Four steel plates, 1 mm thick, split the arc at each break of a 63 A switch, and something has to hold them and send the hot gas out low, behind the cable clamp. From the rotor's axis, the pole's centreline and the mounting face, the plates stand 6, 3.5 and 1 mm to the left and 1.5 mm to the right, reach from 14 to 25 mm out, and lie 17.5 to 30.8 mm forward, with ears to 32 mm at their outer ends. The space, filled 320,000 times a year, runs from a floor 6 mm forward to a cover at 33 mm, and from stops 22.4 mm out to a wall 26.4 to 28.6 mm out with a window from 6.3 mm left to 1.8 mm right over its full height; a live contact begins 4 mm to the right, and the moving bars' tips sweep a radius of 20 mm.

Holding the plates and steering the gas are done by one small block, 10.9 mm wide and 3.8 mm thick, which fits between the stops and the wall with 0.1 mm to spare at each face. It stays 2.5 mm outside the sweep of the bars.

Four slots, 2.5 mm deep, take the plates' outer ends. They are 0.96 mm wide for 1 mm plates, so the plates are pressed in and stay put during assembly. Gaps of 1.5 mm remain between them for the arc.

The lower part is open, 7.5 mm wide and up to 15 mm forward. Above that, a plug 2 mm deep stands in the wall's window, so the gas has to leave at the back. The plug also locates the block sideways, and it is hollowed to walls of 1.5 mm.

PA6-GF30 V0 insulates and is flame-retardant beside the arc. Slots, opening and plug all lie along one direction, so a simple mould without slides forms them.

The model, in build123d:

```python
"""Chute holder."""

from build123d import *

RAIL_Z = 4
WALL = 2
THIN = 1.5
DRAFT = 0.5
GAP = 0.1
FLOOR_Z = RAIL_Z + WALL
TIGHT = 0.04  # interference of press fits
BASE_Z = 33
CHAMBER_Y = 26.4
ARC_X, ARC_Y, ARC_Z, ARC_EAR_Z, ARC_T = (-6, -3.5, -1, 1.5), (14, 25), (17.5, 30.8), 32, 1
HOLDER_X = (-7.7, 3.2)
HOLDER_Y = 22.5
VENT_X = (-6, 1.5)
VENT_Z = 15


def rect(x0, x1, y0, y1, r=0):
    with BuildSketch() as sketch:
        with Locations(((x0 + x1) / 2, (y0 + y1) / 2)):
            Rectangle(abs(x1 - x0), abs(y1 - y0))
        if r:
            fillet(sketch.vertices(), r)
    return sketch.sketch


def prism(sketch, start, end, plane=Plane.XY, mode=Mode.ADD):
    """Straight extrusion between two offsets of a plane."""
    add(extrude(plane.offset(start) * sketch, end - start, dir=plane.z_dir, mode=Mode.PRIVATE), mode=mode)


def pierce(sketch, start, end, plane=Plane.XY):
    prism(sketch, start, end, plane, Mode.SUBTRACT)


def tapered(sketch, root, tip, draft=DRAFT, plane=Plane.XY, r=0, tip_r=0):
    """Drafted extrusion: the sketch's size at its root, narrower toward its tip; r rounds its corners, tip_r the rim of its tip."""
    body = extrude(sketch, abs(tip - root), taper=draft, mode=Mode.PRIVATE)
    if r:
        body = body.fillet(r, body.edges().group_by(Axis.Z)[1])
    if tip_r:
        body = body.fillet(tip_r, body.edges().group_by(Axis.Z)[-1])
    return plane.offset(root) * (body if tip > root else body.mirror(Plane.XY))


def pad(sketch, root, tip, draft=DRAFT, plane=Plane.XY, mode=Mode.ADD, **radii):
    add(tapered(sketch, root, tip, draft, plane, **radii), mode=mode)


def pocket(sketch, mouth, floor, draft=DRAFT, plane=Plane.XY, **radii):
    pad(sketch, mouth, floor, draft, plane, Mode.SUBTRACT, **radii)


(left, right), back, top = HOLDER_X, CHAMBER_Y - GAP, BASE_Z - GAP
with BuildPart() as holder:
    pad(rect(left, right, FLOOR_Z, top), -back, -HOLDER_Y, plane=Plane.XZ)
    pocket(rect(*VENT_X, 0, VENT_Z), -HOLDER_Y, -back, plane=Plane.XZ)
    pad(rect(*VENT_X, VENT_Z, top), -back, -back - WALL, plane=Plane.XZ)
    pocket(rect(VENT_X[0] + THIN, VENT_X[1] - THIN, VENT_Z + THIN, top - THIN, 0.5), -back - WALL, -back, plane=Plane.XZ)
    with Locations(*[(x, 0) for x in ARC_X]):
        pierce(rect((TIGHT - ARC_T) / 2, (ARC_T - TIGHT) / 2, ARC_Z[0], ARC_EAR_Z), -ARC_Y[1], -HOLDER_Y, Plane.XZ)

result = holder.part
```
